- Lies between a quadcopter's flat aluminium deck and its battery, so the pack's soft cells don't rub or slip.
- Battery: 29 wide, 58 long, 58 g, its front 11.5 mm ahead of the craft's middle. It is shifted up to 11 mm aft to balance the craft.
- A 12 mm strap goes round pack and deck, close against the pack's sides, centred 10 mm aft of the middle, through slots 14.4 long.
- Screw heads 1.2 mm high stand on the deck from 36.75 mm aft of the middle, under the pack's tail. They must not touch it.
- 100 a year, and it should be easy to renew.

Self-adhesive foam grips the pack and cushions it, and a worn pad peels off. It is 3 mm thick, so the pack clears the 1.2 mm screw heads by 1.8 mm before the foam gives.

The pad is 30 mm wide, 0.5 mm more than the pack on each side, and 43.5 mm long. With its middle 15 mm aft of the craft's, it ends at 36.75 mm, just where the heads begin. The pack overhangs it at both ends, and shifted 11 mm aft it still covers most of the pad.

The strap runs close to the pack, so each side has a notch 0.5 mm deep and 14.4 mm long, as long as the deck's slot. The corners are rounded to 2 mm against peeling. A laser cuts the outline from sheet.

The part in OpenSCAD (millimetres):

```openscad
// Battery pad. Origin in the middle of its underside, 15 mm aft of the craft's middle; y runs aft. MAT_Y and STRAP_Y count from the craft's middle.

$fn = 96;

SIDES = [-1, 1];
PACK_W = 29;
MAT_W = 30;
MAT_L = 43.5;
MAT_T = 3;
MAT_Y = 15;
MAT_R = 2;
STRAP_W = 12;
STRAP_Y = 10;
STRAP_SLOT = [2.4, STRAP_W + 2.4];

module rounded_rectangle(w, l, r) {
    offset(r = r)
        square([w - 2 * r, l - 2 * r], center = true);
}

module battery_pad_sketch() {
    difference() {
        rounded_rectangle(MAT_W, MAT_L, MAT_R);
        for (sx = SIDES)
            translate([sx * (PACK_W / 2 + MAT_R), STRAP_Y - MAT_Y])
                rounded_rectangle(2 * MAT_R, STRAP_SLOT[1], 0.5);  // the strap passes
    }
}

linear_extrude(height = MAT_T)
    battery_pad_sketch();
```
